The moving limb of an exoskeleton bolts to this piece, the front half of a planet carrier. Depths count inward from the limb's face.

- Limb: six M3 screws on a 24 mm circle; 16.89 N·m, 900 N radially, 225 N axially.
- Two bearings, 30 mm bore, from 1.8 to 9.8 mm. Their inner rings are 32.3 mm outside and must slide on; the outer rings begin at 35.4 mm.
- Three hardened pins, 4.01 mm, on a 19.2 mm circle midway between limb screws. They are held here, stand 1.2 mm out of the limb's face to locate it, and carry 586 N each.
- Rear carrier half: three posts meet this piece at 9 mm, with M3 threads on a 23.3 mm circle, midway between pins. Screws enter from the limb's side, heads sunk.
- Sun bearing, 10 × 4 mm, from 1.8 mm, fitted from inside; its outer ring is 8.9 mm inside.
- Grease must stay in. 1,500 a year.

I turn it from 7075-T6, which is light and strong enough for M3 threads. Both bearing seats are cut in one holding, so sun and output share an axis; the holes follow on the mill.

The rim, 32.5 mm across and 1.8 mm thick, backs the bearing's inner ring and stays clear of the outer one. The journal is 29.985 mm, so the rings slide on. The sun bearing's seat has 0.008 mm of play and ends at a lip with an 8.6 mm bore, which touches the outer ring only.

The pins are pressed into holes of 3.99 mm. The limb's threads are 5 mm deep and blind, to keep the grease in. The carrier screws' heads sink into counterbores 5.8 mm wide and 3.1 mm deep. These run on under the journal and leave a wall of 0.44 mm there, the thinnest place of the piece.

CAD program (build123d, mm):

```python
"""Output flange."""

import math
from build123d import *

PIN_GRIP = 0.02
MAIN_SLIP = 0.015  # play of the aluminium journals (g6); at 80 C, 11 um of the main bearings' 13 to 28 um of clearance are used
SEAT_SLIP = 0.008
EDGE, LEAD_IN = 0.2, 0.3  # chamfers
MAIN_BORE, MAIN_D, MAIN_W, MAIN_INNER, MAIN_OUTER = MAIN_BEARING = (30, 37, 4, 32.3, 35.4)  # 6706-2RS
FRONT_BEARINGS = 2  # side by side under the flange, and one more on the rear carrier
JOURNAL_D, SUN_BEARING_D, SUN_BEARING_W, *_ = SUN_BEARING = (5, 10, 4, 6.4, 8.9)  # MR105ZZ
MODULE = 0.4
SUN_TEETH = 12
PLANET_TEETH = 36
PLANETS = 3
FACE_W = 6
FRONT_GAP = 0.2
PIN_R = MODULE * (SUN_TEETH + PLANET_TEETH) / 2
PIN_D = 4.01
WASHER_T = 0.5
PLANET_W = 6.9
PLANET_PLAY = 0.1
CARRIER_GAP = PLANET_W + PLANET_PLAY + 2 * WASHER_T
PILOT_L = 1  # the first main bearing stands this far out of the fixed ring gear body's face, and centres the fixed limb there in a bore of 37 H7
FRONT_SEAT_L = FRONT_BEARINGS * MAIN_W - PILOT_L
TEETH_FROM = FRONT_SEAT_L + FRONT_GAP
FLANGE_D, FLANGE_T = 32.5, 1.8
RECESS_D, RECESS_DEPTH, SIGHT_D, SIGHT_L = 12.5, 0.6, 8.6, 1.8
OUTPUT_PCD, OUTPUT_HOLES = 24, 6
M3, M3_DRILL, M3_CLEAR, M3_CSK_D, OUTPUT_THREAD_L, OUTPUT_DRILL_L = 3, 2.5, 3.2, 3.2, 5, 5.8
COUNTERBORE_D = 5.8
COUNTERBORE_L = 3.1
SCREW_PCD = 23.3  # a little inside the output holes, so that the counterbores leave a wall under the journal
SCREW_ANGLE = 180 / PLANETS  # from a pin
Z_BODY = FLANGE_T + PILOT_L
Z_MESH = Z_BODY + TEETH_FROM + FACE_W / 2
Z_CARRIER = Z_MESH + CARRIER_GAP / 2
FLANGE_L = Z_CARRIER - CARRIER_GAP
FLANGE_OUTSIDE = [  # 6706 journal
    (FLANGE_D / 2 - EDGE, 0), (FLANGE_D / 2, EDGE), (FLANGE_D / 2, FLANGE_T), ((MAIN_BORE - MAIN_SLIP) / 2, FLANGE_T),
    ((MAIN_BORE - MAIN_SLIP) / 2, FLANGE_L - LEAD_IN), ((MAIN_BORE - MAIN_SLIP) / 2 - LEAD_IN, FLANGE_L)]
FLANGE_INSIDE = [  # MR105 seat behind a lip
    (RECESS_D / 2, 0), (RECESS_D / 2 - RECESS_DEPTH, RECESS_DEPTH), (SIGHT_D / 2, RECESS_DEPTH), (SIGHT_D / 2, SIGHT_L),
    ((SUN_BEARING_D + SEAT_SLIP) / 2, SIGHT_L), ((SUN_BEARING_D + SEAT_SLIP) / 2, FLANGE_L - LEAD_IN), ((SUN_BEARING_D + SEAT_SLIP) / 2 + LEAD_IN, FLANGE_L)]


def half_section(outside, inside):
    with BuildSketch(Plane.XZ) as section:
        Polygon(*outside, *reversed(inside), align=None)
    return section.sketch


def tapped_hole(d, drill_d, thread_l, drill_l, csk_d):
    """What a blind tapped hole takes away, from z = 0 upward."""
    point = drill_d / 2 / math.tan(math.radians(59))
    with BuildPart(mode=Mode.PRIVATE) as hole:
        wall = [(csk_d / 2, 0), (d / 2, (csk_d - d) / 2), (d / 2, thread_l), (drill_d / 2, thread_l), (drill_d / 2, drill_l)]
        revolve(half_section(wall, [(0, 0), (0, drill_l + point)]), Axis.Z)
    return hole.part


hole = tapped_hole(M3, M3_DRILL, OUTPUT_THREAD_L, OUTPUT_DRILL_L, M3_CSK_D)
with BuildPart() as flange:
    revolve(half_section(FLANGE_OUTSIDE, FLANGE_INSIDE), Axis.Z)
    with PolarLocations(OUTPUT_PCD / 2, OUTPUT_HOLES, start_angle=180 / OUTPUT_HOLES):  # the moving limb bolts on here, 6 x M3
        add(hole, mode=Mode.SUBTRACT)
    with PolarLocations(SCREW_PCD / 2, PLANETS, start_angle=SCREW_ANGLE), Locations(Rot(180, 0, 0)):
        CounterBoreHole(M3_CLEAR / 2, COUNTERBORE_D / 2, COUNTERBORE_L)
    with Locations((0, 0, FLANGE_L)), PolarLocations(PIN_R, PLANETS):
        CounterSinkHole((PIN_D - PIN_GRIP) / 2, PIN_D / 2 + LEAD_IN, counter_sink_angle=90)

result = flange.part
```
